An ankle strap on a therapy machine's foot support passes through a rectangular steel ring, and this small part ties the ring to the outer face of the padded liner. The ring is bent from 2.5 mm wire and is 26 mm wide inside; it has to hinge freely as the strap is threaded and pulled back on itself. Allow for a hand pull of 50 N. The patient's foot lies against the liner's inner face, and the liner comes out for washing. 200 are needed a year.

The foot lies just behind this spot, with only the liner between, so the part should be soft and flat, which rules out a metal clip. I use a strip of 1 mm coated fabric, cut flat and sewn to the liner at both ends so that it bridges the wire.

It is 22.5 mm wide, which leaves 1.75 mm on either side in the 26 mm ring, so the ring can't skew far and still hinges. The bridge is 2.7 mm wide inside and 4.3 mm high, enough for the 2.5 mm wire to turn.

Each end has a flat of 3 mm for one seam. The strap turns back through the ring, so both its runs pull, and a hand pull of 50 N puts up to 100 N on the tab. With two seams of 22.5 mm, that comes to about 2.2 N per millimetre of stitching; a pull along the liner can bring nearly all of it on one seam, which is about 4.4 N per millimetre. The short flats keep the tab small, but the seam must run true, as there is little margin to the cut edge.

The model, in CadQuery:

```python
"""Ring tab."""

import cadquery as cq

TAIL_W = 25

RING_D = 2.5
TAB_T = 1
RING_W = TAIL_W + 1 + RING_D

t = TAB_T
r = RING_D / 2 + 0.05  # inside radius of the bend round the ring

half = (
    cq.Workplane("YZ")
    .line(0.05, 0)
    .tangentArcPoint((r + t, r + t))
    .line(0, 1)
    .tangentArcPoint((t, t))
    .line(3, 0)
    .line(0, t)
    .line(-3, 0)
    .tangentArcPoint((-2 * t, -2 * t))
    .line(0, -1)
    .tangentArcPoint((-r, -r))
    .line(-0.05, 0)
    .close()
    .extrude((RING_W - 6) / 2, both=True)
)

result = half.mirror("XZ", union=True)
```
